Each of the robot's four wheels is steered by a gearmotor, and this part passes its torque on: 7.5 N m rated and 19 N m peak, both ways. The motor's shaft is 11.98 mm across and runs 15.7 mm from a shoulder to its tapped end, where a 15 mm washer and a screw hold the part. A 4 mm key stands up to 7.5 mm from the axis. The driven gear has 64 teeth of module 1.5 with a 20° pressure angle, thinned by 0.12 mm. Its axis lies 63 mm away, and its 14 mm face begins 2 mm from the shoulder. The closed, greased case leaves a radius of 26 mm round the shaft. Make 200 a year.

A centre distance of 63 mm at module 1.5 makes 84 teeth together, so this gear has 20. Its tip radius is 16.5 mm, well inside the case.

It is 16 mm wide. That covers the whole face of the driven gear, and stands 0.3 mm proud of the shaft's end, so the washer clamps the gear and not the shaft.

At peak the teeth carry 19 / 0.015 = 1.27 kN. Over 14 mm of face that is 1270 / (14 x 1.5 x 0.32) = 190 MPa of bending at the root, reversing as the wheel steers. I choose 42CrMo4, hobbed and then hardened at the teeth. Hardening can move the bore, so it is ground to 12 mm last.

The keyway reaches 7.8 mm from the axis and leaves 5 mm of steel under the teeth. The teeth are thinned by 0.12 mm, like the big gear's, so that the pair never binds.

The part in CadQuery (millimetres):

```python
"""Pinion."""

import math
import cadquery as cq

MODULE = 1.5
PINION_TEETH = 20
BACKLASH = 0.12
GEAR_Z = (197, 211)
PINION_BORE = 12
KEY = 4


def polar(r, angle):
    return r * math.cos(math.radians(angle)), r * math.sin(math.radians(angle))


def involute_gear(teeth, width):
    pitch_r = MODULE * teeth / 2
    base, root, tip = pitch_r * math.cos(math.radians(20)), pitch_r - 1.25 * MODULE, pitch_r + MODULE
    unrolled = lambda r: math.degrees(math.tan(math.acos(base / r)) - math.acos(base / r))
    half = lambda r: math.degrees((math.pi * MODULE / 2 - BACKLASH) / 2 / pitch_r) + unrolled(pitch_r) - unrolled(r)
    radii = (base, (base + tip) / 2, tip)
    pitch_angle = 360 / teeth
    profile = cq.Workplane("XY").moveTo(*polar(base, -half(base)))
    for k in range(teeth):
        at = pitch_angle * k
        rise, fall = [polar(r, at - half(r)) for r in radii], [polar(r, at + half(r)) for r in radii[::-1]]
        profile = (
            profile.threePointArc(rise[1], rise[2])
            .lineTo(*fall[0])
            .threePointArc(fall[1], fall[2])
            .lineTo(*polar(root, at + half(base)))
            .lineTo(*polar(root, at + pitch_angle - half(base)))
        )
        if k < teeth - 1:
            profile = profile.lineTo(*polar(base, at + pitch_angle - half(base)))
    return profile.close().extrude(width)


PINION_WIDTH, KEYWAY = GEAR_Z[1] - GEAR_Z[0] + 2, PINION_BORE / 2 + 1.8  # DIN 6885 keyway


def make_pinion():
    bore = cq.Workplane("XY").circle(PINION_BORE / 2).extrude(PINION_WIDTH)
    keyway = cq.Workplane("XY").box(KEYWAY, KEY, PINION_WIDTH, centered=(False, True, False))
    return involute_gear(PINION_TEETH, PINION_WIDTH).cut(bore).cut(keyway)


result = make_pinion()
```
